The body and head of a newborn for birth training, close to life size, with a head 90 to 110 mm wide. A drive pushes it from the rump through a soft ring that is 56 mm wide at rest. Nothing on it may catch that ring.

Datum: the drive's axis at the rump's flat, about 8 mm forward of the flat's middle; distances toward the crown.
- Drive socket: a 38 mm flange bears on the rump, and a 31 mm neck goes 14 mm in. Push: 260 N at peak.
- Soft legs, 20 mm thick, turn on M5 screws. Their mid-plane is at 32 mm, 23.5 mm to each side and 30 mm forward, and faces 33° outward from the front. They reach 97 mm past the screw toward the crown.
- Soft arms, 18 mm thick: at 137 mm, 45.5 mm to each side, 7 mm back, facing sideways. They reach 22 mm past the screw.
- The front end of each limb is bevelled at 30°, from its outer face down to its mid-plane, and its screw is sunk.
- The screws go into blind rivet nuts for walls up to 3.5 mm, with a 7 mm hole.
- The ring waits about 305 mm from the rump.

Lubricated, washed and dropped. 200 a year.

A hollow PVC body is light on the end of a drive and survives a fall. It is moulded rotationally with a 3 mm wall, which also suits the rivet nuts. It measures 295 mm from rump to crown, so the head starts just short of the ring.

The limbs decide the shape. If they lay on the surface, their ends would hook the ring as the body moves forward. So each lies on a flat let into the body, and its front end stops 0.5 mm behind a step. The body swells ahead of these steps, at the shoulders and the breast, and leads the ring onto the limbs. The steps lean 5° for release from the mould.

The rump is cut flat for the socket's flange. A 31.1 mm hole takes the neck, which leaves a ring of 374 mm² in contact, and 260 N presses it with only 0.7 MPa. That hole and the four 7 mm ones are drilled in a jig. Nose, chin, eyes and ears are soft swellings and hollows without edges.

The part in build123d (millimetres):

```python
"""Doll."""

import math
from bisect import bisect
from functools import cache
from typing import NamedTuple
from build123d import *

class Form(NamedTuple):
    """A sculpted body along X."""

    rows: tuple  # x, y0, y1, z0, z1, fullness (2 is an ellipse; or above, below), height of the widest line
    ends: tuple  # depth of the dome that closes each end
    swell: tuple = ()  # centre, radii, rise: swellings and hollows; those off the middle stand on both sides
    step: float = 12  # between sections
    around: int = 24  # points on a section
    front: float = 0  # how much closer they stand on the +Z side
    locks: tuple = (0, 0)  # number and depth of lengthwise ripples
    squash: tuple = ()  # point, normal, blend: the form is rounded off toward that plane
    start: float = -2.2  # angle at which each section starts, radians


LEFT, RIGHT = 1, -1
SIDES = {LEFT: "left", RIGHT: "right"}
DOLL_WALL = 3
PIN_SCREW = 5
SEAT_D = 14
RIVET_NUTS = {8: (11, 19, 16, 1.5, 8), 5: (7, 12, 10, 1, 7)}  # hole, length, head, its height, length of the thread


class Bore(NamedTuple):
    """A drilled hole."""

    at: tuple
    way: tuple
    d: float  # of the thread, if it is tapped
    depth: float
    thread: float = 0  # tapped so deep
    sink: float = 0  # countersunk to this diameter
    reamed: bool = False


UP = (0, 0, 1)
DOWN = (0, 0, -1)
PITCH = {2: 0.4, 3: 0.5, 4: 0.7, 5: 0.8, 6: 1, 8: 1.25, 10: 1.5}
GLUE_GAP = 0.05
SOCKET_NECK = (31, 78)
DOLL = Form(
    (
        (-10, -34, 34, -42, 30, 2.3, -8),
        (35, -35, 35, -50, 26, 2.3, -10),
        (95, -35, 35, -55, 24, 2.3, -14),
        (150, -33, 33, -52, 21, 2.4, -14),
        (172, -30, 30, -45, 19, 2.2, -12),
        (190, -29, 29, -37, 25, 2, -8),
        (212, -40, 40, -43, 44, 2, -2),
        (243, -47, 47, -51, 50, 2, 0),
        (295, -47, 47, -52, 50, 2, 0),
    ),
    (32, 52),
    (
        ((226, 0, 48), (13, 12, 25), (0, 0, 6)),  # nose
        ((238, 17, 46), (12, 14, 25), (0, 0, -3)),  # eyes
        ((210, 0, 43), (9, 16, 25), (0, 0, 3)),  # chin
        ((234, 46, -2), (17, 20, 13), (0, 4, 0)),  # ears
        ((156, 33, -9), (40, 30, 34), (0, 15, 0)),  # shoulders, which lead the ring onto the arms
        ((130, 20, 17), (50, 30, 30), (0, 8, 16)),  # breast, which leads it onto the knees
    ),
    7,
    32,
    0.4,
)
DOLL_LEG = (((0, 0), (82, 0), 15), ((82, -3), (8, 21), 11), ((8, 21), (-22, 20), 9))  # thigh, shin, foot: root, tip, radius
DOLL_ARM = (((10, 1), (-48, -5), 12), ((-48, -5), (-92, 4), 9.5), ((-92, 4), (-114, 5), 8))
DOLL_HIP, DOLL_HIP_ANGLE, DOLL_LEG_FLAT = (32, 23.5, 30), 33, 10
DOLL_SHOULDER, DOLL_ARM_FLAT = (137, 45.5, -7), 9
LIMB_GAP = 0.5
LIMB_LAND = 52
STEP_DRAFT = 5


def through(stations, values):
    """A fair curve (natural cubic spline) through values at stations."""
    n = len(stations)
    h = [b - a for a, b in zip(stations, stations[1:])]
    up, rhs, bend = [0.0] * n, [0.0] * n, [0.0] * n
    for i in range(1, n - 1):
        pivot = 2 * (h[i - 1] + h[i]) - h[i - 1] * up[i - 1]
        up[i] = h[i] / pivot
        rhs[i] = (6 * ((values[i + 1] - values[i]) / h[i] - (values[i] - values[i - 1]) / h[i - 1]) - h[i - 1] * rhs[i - 1]) / pivot
    for i in range(n - 2, 0, -1):
        bend[i] = rhs[i] - up[i] * bend[i + 1]

    def at(x):
        i = min(max(bisect(stations, x) - 1, 0), n - 2)
        b = (x - stations[i]) / h[i]
        a = 1 - b
        return a * values[i] + b * values[i + 1] + ((a**3 - a) * bend[i] + (b**3 - b) * bend[i + 1]) * h[i] ** 2 / 6

    return at


@cache
def surface(form):
    """The form's point at s along it and angle t round it, the whole of s, and the height of its widest line at x."""
    rows = [(*r[:5], *(r[5] if isinstance(r[5], tuple) else (r[5], r[5])), r[6] if len(r) > 6 else (r[3] + r[4]) / 2) for r in form.rows]
    curves = [through([r[0] for r in rows], [r[k] for r in rows]) for k in range(1, 8)]
    first, last = rows[0][0] + form.ends[0], rows[-1][0] - form.ends[1]
    arcs = [(depth + (r[4] - r[3]) / 2) * math.pi / 4 for depth, r in zip(form.ends, (rows[0], rows[-1]))]
    length = last - first + sum(arcs)
    swell = [((x, side * y, z), radii, Vector(u, side * v, w)) for (x, y, z), radii, (u, v, w) in form.swell for side in ((1, -1) if y else (1,))]

    def point(s, t):
        x, full = first + s - arcs[0], 1
        if s < arcs[0]:
            x, full = first - form.ends[0] * math.cos(a := s / arcs[0] * math.pi / 2), math.sin(a)
        elif s > length - arcs[1]:
            x, full = last + form.ends[1] * math.cos(a := (length - s) / arcs[1] * math.pi / 2), math.sin(a)
        y0, y1, z0, z1, above, below, mid = (curve(x) for curve in curves)
        across, up = math.cos(t), math.sin(t) * (z1 - z0) / 2
        high, n = (z1 - mid, above) if up > 0 else (mid - z0, below)
        reach = full * (abs(across) ** n + abs(up / high) ** n) ** (-1 / n)
        reach *= 1 + full * form.locks[1] * math.sin(form.locks[0] * t + math.sin(3 * t)) * 2 / (y1 - y0)
        p = (x, (y0 + y1) / 2 + reach * across * (y1 - y0) / 2, mid + reach * up)
        out = Vector(p)
        for centre, radii, rise in swell:
            if (q := sum(((a - b) / r) ** 2 for a, b, r in zip(p, centre, radii))) < 1:
                out += rise * (1 - q) ** 2 * (1 + q)
        for at, way, blend in form.squash:
            past = (out - Vector(at)).dot(Vector(way)) + 0.55 * blend
            out -= Vector(way) * 0.85 * (0 if past < 0 else past**2 / (2 * blend) if past < blend else past - blend / 2)
        return out

    return point, length, curves[-1]


def under(form, s, t, wall):
    """The point that lies wall under the form's surface, and the outward normal there."""
    point = surface(form)[0]
    normal = (point(s, t + 0.01) - point(s, t - 0.01)).cross(point(s + 0.5, t) - point(s - 0.5, t)).normalized()
    return point(s, t) - normal * wall, normal


@cache
def skin(form, wall=0):
    """The form lofted through its sections; with wall, the room inside it (or, if negative, a layer over it)."""
    point, length, _ = surface(form)
    count, tip, sections = 6 * math.ceil(length / form.step / 6), min(form.step / 2, 4), []
    turns = [2 * math.pi * (j + 0.37) / form.around + form.start for j in range(form.around)]
    turns = [t + form.front * math.cos(t) for t in turns]
    for i in range(count + 1):
        s = tip + (length - 2 * tip) * i / count
        points = [under(form, s, t, wall)[0] if wall else point(s, t) for t in turns]
        if i in (0, count):
            middle = sum(points, Vector()) / len(points)
            way = (points[0] - middle).cross(points[form.around // 4] - middle).normalized()
            points = [p - way * (p - middle).dot(way) for p in points]
        sections.append(Wire([Edge.make_spline(points, periodic=True, parameters=list(range(form.around + 1)))]))
    return Solid.make_loft(sections)


def polar(radius, angle, centre=(0, 0)):
    return (centre[0] + radius * math.cos(math.radians(angle)), centre[1] + radius * math.sin(math.radians(angle)))


def rod(d, start, way, length):
    """A cylinder from start along way."""
    return Solid.make_cylinder(d / 2, length, Plane(start, z_dir=way)).rotate(Axis(start, way), 37)


def seat(at, way, wall, d=SEAT_D):
    """The shallow round seat of a rivet nut's head, as the mould forms it."""
    with BuildPart() as part:
        add(rod(d + 2 * wall, Vector(at) - Vector(way) * wall, way, 30))
        if wall:
            fillet(part.edges().filter_by(GeomType.CIRCLE).sort_by(Axis(at, way))[0], wall)
    return part.part


def beyond(at, way, size=400):
    """All that lies past the plane through at."""
    return Plane(at, z_dir=way).location * Solid.make_box(size, size, size, Plane((-size / 2, -size / 2, 0)))


def spot(place, *at):
    return tuple((place * Pos(*at)).position)


def heading(place, *way):
    return tuple(Vector(spot(place, *way)) - place.position)


def outline(corners):
    """A face from corners x, y, radius."""
    points, edges = [Vector(x, y) for x, y, _ in corners], []
    for k, (_, _, radius) in enumerate(corners):
        p = points[k]
        back, on = (points[k - 1] - p).normalized(), (points[(k + 1) % len(points)] - p).normalized()
        half = math.radians(back.get_angle(on)) / 2
        run = radius / math.tan(half)
        edges.append((p + back * run, p + (back + on).normalized() * (radius / math.sin(half) - radius), p + on * run) if radius else (p,))
    arcs = [Edge.make_three_point_arc(*e) for e in edges if len(e) == 3]
    face = Face(Wire(arcs + [Edge.make_line(edges[k - 1][-1], e[0]) for k, e in enumerate(edges)]))
    return face if face.normal_at().Z > 0 else -face


def prism(face, z0, z1, place=Location()):
    return place * Solid.extrude(Pos(0, 0, z0) * face, (0, 0, z1 - z0))


def drill(bores):
    """Cuts the holes from the part that is being built."""
    holes = [rod(b.d - PITCH[b.d] if b.thread else b.d, b.at, b.way, b.depth) for b in bores]
    threads = [rod(b.d, b.at, b.way, b.thread) for b in bores if b.thread]
    sinks = [Solid.make_cone(b.sink / 2, 0, b.sink / 2, Plane(b.at, z_dir=b.way)) for b in bores if b.sink]
    for cuts in filter(None, (holes, threads, sinks)):
        add(cuts, mode=Mode.SUBTRACT)


DOLL_LEGS = [Pos(DOLL_HIP[0], side * DOLL_HIP[1], DOLL_HIP[2]) * Rot(-side * DOLL_HIP_ANGLE, 0, 0) for side in SIDES]
DOLL_ARMS = [Pos(DOLL_SHOULDER[0], side * DOLL_SHOULDER[1], DOLL_SHOULDER[2]) * Rot(-side * 90, 0, 0) for side in SIDES]
DOLL_SEATS = [place * Pos(0, 0, -flat - RIVET_NUTS[PIN_SCREW][3]) for places, flat in ((DOLL_LEGS, DOLL_LEG_FLAT), (DOLL_ARMS, DOLL_ARM_FLAT)) for place in places]
DOLL_BORES = [
    Bore((0, 0, 0), (1, 0, 0), SOCKET_NECK[0] + 2 * GLUE_GAP, 6),
    *[Bore(spot(place, 0, 0, 0), heading(place, *DOWN), RIVET_NUTS[PIN_SCREW][0], 9) for place in DOLL_SEATS],
]


def limb_nose(links):
    """How far a limb reaches past its screw, toward the crown."""
    return max(end[0] + radius for *ends, radius in links for end in ends)


def limb_land(links, flat, wall):
    """The room over the land that a limb's nose lies on."""
    x, z = limb_nose(links) + LIMB_GAP + wall, -flat - RIVET_NUTS[PIN_SCREW][3] - wall
    top = polar(4 * flat, 90 - STEP_DRAFT, (x, z))
    return prism(outline([(x - LIMB_LAND, z, 0), (x, z, 2 + wall), (*top, 0), (x - LIMB_LAND, top[1], 0)]), -45, 45, Plane.XZ.location)


def doll_body(wall=0):
    with BuildPart() as body:
        add(skin(DOLL, wall))
        add(beyond((wall, 0, 0), (-1, 0, 0)), mode=Mode.SUBTRACT)
        for leg, arm in zip(DOLL_LEGS, DOLL_ARMS):
            add([leg * limb_land(DOLL_LEG, DOLL_LEG_FLAT, wall), arm * limb_land(DOLL_ARM, DOLL_ARM_FLAT, wall)], mode=Mode.SUBTRACT)
        add([seat(spot(place, 0, 0, 0), heading(place, *UP), wall) for place in DOLL_SEATS[:2]], mode=Mode.SUBTRACT)
    return body.part


with BuildPart() as doll:
    add(doll_body())
    add(doll_body(DOLL_WALL), mode=Mode.SUBTRACT)
    drill(DOLL_BORES)

result = doll.part
```
